A box of pneumatic valves hangs on a manipulator's tool, facing the operator. Fitters open it for every adjustment, so it needs a removable front cover that keeps cardboard dust out.

Positions are from the box's middle, seen from the front.

- The box is an open tray, 396 wide and 300 high outside.
- Four posts inside carry the cover 1.5 mm in front of the box's rim. They have M6 threads at 176 mm left and right, and 128 mm up and down.
- A pressure gauge of 40 mm diameter sits 82 mm to the right and 96 mm below. It stands out through the cover, so that the operator can read it.
- No load but handling and knocks. 120 a year.

Dust calls for an overlap rather than a flat plate. The cover is a shallow tray that slips over the box, laser-cut from 1.5 mm DC01, folded on four sides and powder coated.

It measures 400 × 304 mm outside, which leaves 0.5 mm between its sides and the box. The sides are 18 mm deep. With the cover standing 1.5 mm in front of the rim, they overlap the box by 15 mm, and they also stiffen the thin sheet.

The folded sides stop 3 mm short of each corner, so the bends don't collide and no corner has to be welded. But this leaves a slit 2.1 mm wide down each corner, which would let dust past the overlap. All four are therefore filled with sealant after coating, flush on the inside, so that the cover still slips over the box. The box is folded in the same way, and its designer is asked to fill its four slits too, each 2.1 mm wide and 126 mm long, flush on the outside. As long as those are open, dust still gets into the box.

Four 6.6 mm holes take M6 screws into the posts, so the screws pull on the posts and don't bend the sheet. The gauge's opening is 42 mm, a millimetre of room all round for a dial that is mounted on the box and not on the cover. Left open, that millimetre would let dust in too. A foam rubber ring, 36 mm inside, 60 mm outside and 3 mm thick, is therefore glued behind the opening after coating. It is 2 mm smaller all round than the gauge, so it closes on it even if the dial sits a millimetre off centre.

CAD program (CadQuery, mm):

```python
"""Control lid. z = 0 is its front face, and the sides point to +z, toward the box. x points right as seen from the front, and y points down."""

import cadquery as cq

CLEAR = {4: 4.5, 5: 5.5, 6: 6.6, 8: 9, 10: 11, 12: 13.5, 16: 17.5, 20: 22}
PILOT_PLAY = 1  # all round the gauge
SHEET_T = 1.5
LID_H = 18
LID_PLAY = 0.5
BOX_INSET = 22
CONTROL_BOX = (396, 300, 126)
GAUGE_AT, GAUGE_D = (82, -96), 40
SIDES = (1, -1)


def corners(width, height):
    return [(a * width / 2, b * height / 2) for a in SIDES for b in SIDES]


def box_screws(box):
    return corners(box[0] - 2 * BOX_INSET, box[1] - 2 * BOX_INSET)


def band(plane, across, depth, bend):
    """The edge view of a sheet with two sides folded up."""
    half = across / 2
    inner = bend - SHEET_T
    return (
        cq.Workplane(plane)
        .moveTo(-half, depth)
        .lineTo(-half, bend)
        .tangentArcPoint((bend, -bend))
        .lineTo(half - bend, 0)
        .tangentArcPoint((bend, bend))
        .lineTo(half, depth)
        .lineTo(half - SHEET_T, depth)
        .lineTo(half - SHEET_T, bend)
        .tangentArcPoint((-inner, -inner))
        .lineTo(bend - half, SHEET_T)
        .tangentArcPoint((-inner, inner))
        .lineTo(SHEET_T - half, depth)
        .close()
    )


def tray(width, height, depth):
    """A sheet with four sides folded up."""
    bend = 2 * SHEET_T
    pan = band("XZ", width, depth, bend).extrude(height / 2 - bend, both=True)
    return pan.union(band("YZ", height, depth, bend).extrude(width / 2 - bend, both=True))


def lid(box):
    return (
        tray(box[0] + 2 * (SHEET_T + LID_PLAY), box[1] + 2 * (SHEET_T + LID_PLAY), LID_H)
        .copyWorkplane(cq.Workplane("XY"))
        .pushPoints(box_screws(box))
        .circle(CLEAR[6] / 2)
        .cutThruAll()
    )


cover = (
    lid(CONTROL_BOX)  # the slits at its corners are filled with sealant after coating
    .copyWorkplane(cq.Workplane("XY"))
    .pushPoints([(GAUGE_AT[0], -GAUGE_AT[1])])
    .circle(GAUGE_D / 2 + PILOT_PLAY)  # a foam rubber ring, glued behind it, closes on the gauge
    .cutThruAll()
)

result = cover
```
